We need the lid for the tail bay of a spraying drone. It keeps rain and wash water off the electronics and carries the battery's turn button. 10,000 a year.

Measure x from the centre line, y rearward from the aircraft's middle, heights from the bay's rim.
- Rim corners: (±170, 94.5), (±170, 115.5), (±132, 214.4), (±44, 254.7).
- The battery stands in the bay's front edge, x ±110, y 98 to 168, and lifts straight out.
- Pilot holes for 2.9 mm screws: (±174, 104), (±90, 235), (±58, 176.5).
- Foam on the rim must be squeezed to 2 mm.
- Button: pivot at (0, 186), underside 18.8 high, 4.5 thick. It turns 90° on an M5 shoulder screw, whose threaded insert is 6 × 10. A spring presses it down with 35 N. Its 6 mm wide tail must stop at both ends of the turn, 16 mm from the pivot. Closed, the tail points rearward; open, to the aircraft's right, which is +x. Two crossed grooves under it, 0.6 deep, should click.

Sun, rain and a shape that wraps round the battery point to a moulding, and ASA stands up to weather. The lid is a U-shaped dome, 14 mm high with a 2.2 mm wall, so water runs off. Everything draws in one direction from a parting at the rim.

The notch leaves 1 mm round the battery. Under each of the six screws a 2 mm stop meets the frame, so tightening can't crush the foam further. The two screws near the battery sit in deep cups and take the button's pull close to where it arises. Water stands some 9 mm deep in these cups, and their screws lie inside the foam, so both heads are bedded in neutral-cure silicone, which must be renewed whenever the lid has been off.

The two screws at (±90, 235) stand only 1.2 mm outside the rim line, and their 5.5 mm heads would run some 1.3 mm into a plain dome's wall. So the wall has a pocket round each head, open to the outside and with 2.2 mm of wall behind it. Like the cups it is 7 mm across at its floor, which leaves 0.7 mm round the head, and widens upward.

The button turns on a boss that rises 2.8 mm above the roof to reach its height. Toward the battery the boss reaches 1 mm out over the roof's slope, which falls less than 0.8 mm there. A boss that began at the roof's height would leave a thin gap that won't draw, so its foot is sunk 1.1 mm into the wall. A 10.5 mm deep hole takes the insert. Two 5 mm pegs stop the tail, closed and open, and a 0.6 mm ridge with 30° flanks drops into the button's grooves.

The model, in CadQuery:

```python
"""Rear cover. x points to the right and y forward, so the brief's y is negative here; z = 0 is the lid's lower edge, 2 mm above the bay's rim. The latch is the turn button."""

import math
import cadquery as cq

SIDE_X, SIDE_Y, END_Y, SWEEP = 835, 435, 700, 21
SIDE_ARM, END_ARM = 650, 410  # fold pin to rotor axis
SIDE_ROOT, END_ROOT = 85, 35  # frame to fold pin
DRAFT, DEEP_DRAFT, CAST_DRAFT = 1, 0.6, 3
CLEAR = {3: 3.4, 4: 4.5, 5: 5.5, 6: 6.6}  # clearance holes, ISO 273
REAR_RIM = 572
PAD_PROUD = 0.3
FRAME_R = 16
FACE_INNER, FACE_OUTER, END_HALF = 60, -46, 44  # ends of the faces that carry the hinge roots
BATTERY_WELL_X = 112
BATTERY_WELL_Y = -170
BATTERY_WELL_R = 12
SEAT_Y = 94.5
EAR_D = 11
FRONT_EARS = [(s * x, y) for s in (1, -1) for x, y in ((174, 104), (90, 235))]
REAR_EARS = [(x, -y) for x, y in FRONT_EARS]
WELL_POSTS = [(x, -176.5) for x in (-58, 58)]
TAIL_EARS = REAR_EARS[1::2]  # so near the rim line that their screw heads need pockets in the dome's wall
COVER_WALL, COVER_CORNER_R = 2.2, 5
GASKET_T = 2
STOP_D = 7
REAR_COVER_ROWS = [(0, 0), (0.6, 5), (2.6, 10), (8, 14)]
BATTERY_SIZE = (220, 70, 222)
BATTERY_Z = 368
LATCH_Y = -186
LATCH_W = 22
LATCH_T = 4.5
LATCH_PLAY = 0.8
LATCH_PIVOT_D = 6
LATCH_INSERT_L = 10
LATCH_TAIL = 3
LATCH_PEG_AT = 16
LATCH_PEG_D = 5
DETENT_H = 0.6
DETENT_FLANK = 30


def sin(degrees):
    return math.sin(math.radians(degrees))


def cos(degrees):
    return math.cos(math.radians(degrees))


def tan(degrees):
    return math.tan(math.radians(degrees))


END_WALL_Y = END_Y - END_ARM - END_ROOT
BATTERY_TOP = BATTERY_Z + BATTERY_SIZE[2]
LATCH_Z = BATTERY_TOP + LATCH_PLAY


def rounded(corners, z=0):
    """A polygon with round corners; the third number is each corner's radius."""
    outline = cq.Workplane("XY", origin=(0, 0, z))
    for i, (x, y, r) in enumerate(corners):
        spot = cq.Vector(x, y)
        a = (cq.Vector(*corners[i - 1][:2]) - spot).normalized()
        b = (cq.Vector(*corners[(i + 1) % len(corners)][:2]) - spot).normalized()
        half = math.degrees(a.getAngle(b)) / 2
        start, end = spot + a * (r / tan(half)), spot + b * (r / tan(half))
        middle = spot + (a + b).normalized() * (r / sin(half) - r)
        outline = outline.lineTo(start.x, start.y) if i else outline.moveTo(start.x, start.y)
        outline = outline.threePointArc((middle.x, middle.y), (end.x, end.y))
    return outline.close()


def discs(diameter, start, end, centres=((0, 0),), draft=0):
    """Round posts from one height to another, narrowing by the draft."""
    posts = cq.Workplane("XY").pushPoints(centres).circle(diameter / 2).extrude(abs(end - start), taper=draft)
    if end < start:
        posts = posts.mirror("XY")
    return posts.translate((0, 0, start))


def symmetric(half):
    """The corners of the +x half, followed by their mirror images."""
    return [*half, *[(-x, *rest) for x, *rest in reversed(half) if x]]


def inset(corners, by, radii=True):
    """The corners of an anticlockwise outline, moved inward; their radii follow, or stay."""
    moved = []
    for before, (x, y, r), after in zip([corners[-1], *corners], corners, [*corners[1:], corners[0]]):
        a = cq.Vector(x - before[0], y - before[1]).normalized()
        b = cq.Vector(after[0] - x, after[1] - y).normalized()
        step = cq.Vector(-a.y - b.y, a.x + b.x) * (by / (1 + a.dot(b)))
        moved.append((x + step.x, y + step.y, r - by * radii * math.copysign(1, a.cross(b).z)))
    return moved


def on_side_face(along, out=-PAD_PROUD):
    """A point in plan on the frame's slanting front right side, where an arm's hinge root is bolted on; the tail mirrors that side."""
    back = SIDE_ARM + SIDE_ROOT - out
    return (SIDE_X - back * cos(SWEEP) + along * sin(SWEEP), SIDE_Y - back * sin(SWEEP) - along * cos(SWEEP))


def rear_cover_plan():
    tail = [(END_HALF, END_WALL_Y - PAD_PROUD), on_side_face(FACE_OUTER), on_side_face(FACE_INNER)]
    corners, well_x = [(x, -y, FRAME_R) for x, y in tail], BATTERY_WELL_X - 1
    return symmetric([
        *corners,
        (corners[-1][0], -SEAT_Y, COVER_CORNER_R),
        (well_x, -SEAT_Y, COVER_CORNER_R),
        (well_x, BATTERY_WELL_Y + 1, BATTERY_WELL_R - 1),
    ])


def dome(plan, rows, wall=0):
    """A cover's outer body; with a wall, the room under it."""
    top = rows[-1][1]
    sections = [
        rounded(inset(inset(plan, by * (1 - wall / top), False), wall), z * (top - wall) / top).val()
        for by, z in rows
    ]
    return cq.Workplane(obj=cq.Solid.makeLoft(sections))


def cover_shell(plan, rows, ears):
    shell = (
        dome(plan, rows)
        .union(discs(EAR_D + 1, 0, COVER_WALL, ears, CAST_DRAFT))
        .cut(dome(plan, rows, COVER_WALL))
    )
    return cover_stops(shell, ears)


def cover_stops(cover, screws):
    return (
        cover
        .union(discs(STOP_D, 0, -GASKET_T, screws, CAST_DRAFT))
        .cut(discs(CLEAR[3], -GASKET_T, COVER_WALL, screws))
    )


def detent(reach):
    """A low ridge across the latch's seat."""
    foot = 0.4 + DETENT_H / tan(DETENT_FLANK)
    return cq.Workplane("XZ").polyline(symmetric([(foot, 0), (0.4, DETENT_H)])).close().extrude(reach, both=True)


top = REAR_COVER_ROWS[-1][1]
seat = LATCH_Z - REAR_RIM - GASKET_T

cups = discs(STOP_D + 1.2 + 2 * COVER_WALL, top, 0, TAIL_EARS, CAST_DRAFT)  # the wall behind the pockets
for x, y in WELL_POSTS:
    cup = [(x - 5.7, y - 5.7, 5.5), (x + 5.7, y - 5.7, 5.5), (x + 5.7, y + 16, 5.5), (x - 5.7, y + 16, 5.5)]
    cups = cups.union(rounded(cup).extrude(top - 1, taper=-CAST_DRAFT))
cups = cups.intersect(dome(rear_cover_plan(), REAR_COVER_ROWS, COVER_WALL / 2))

cover = (
    cover_shell(rear_cover_plan(), REAR_COVER_ROWS, REAR_EARS)
    .union(cups)
    .cut(discs(STOP_D + 1.2, top, COVER_WALL, WELL_POSTS + TAIL_EARS, CAST_DRAFT))
)
cover = cover_stops(cover, WELL_POSTS)  # these two screws' heads are bedded in silicone

pivot, peg = (0, LATCH_Y, seat), LATCH_TAIL + LATCH_PEG_D / 2
foot = discs(LATCH_W - 2, top - COVER_WALL / 2 - seat, 0, draft=CAST_DRAFT)  # it starts in the wall, for its front edge stands over the slope
boss = discs(2 * LATCH_PIVOT_D + 0.5, top - seat, -LATCH_INSERT_L - 2.5, draft=DRAFT)
pegs = discs(LATCH_PEG_D, top - seat, LATCH_T, [(-peg, -LATCH_PEG_AT), (LATCH_PEG_AT, peg)], DEEP_DRAFT)  # the latch's two stops
cover = (
    cover
    .union(foot.translate(pivot))
    .union(boss.translate(pivot))
    .union(pegs.translate(pivot))
    .union(detent(LATCH_W / 2 - 1.5).translate(pivot))
    .cut(discs(6, 0, -LATCH_INSERT_L - 0.5).translate(pivot))
    .cut(discs(LATCH_W / 2, 0, DETENT_H).translate(pivot))
)

result = cover
```
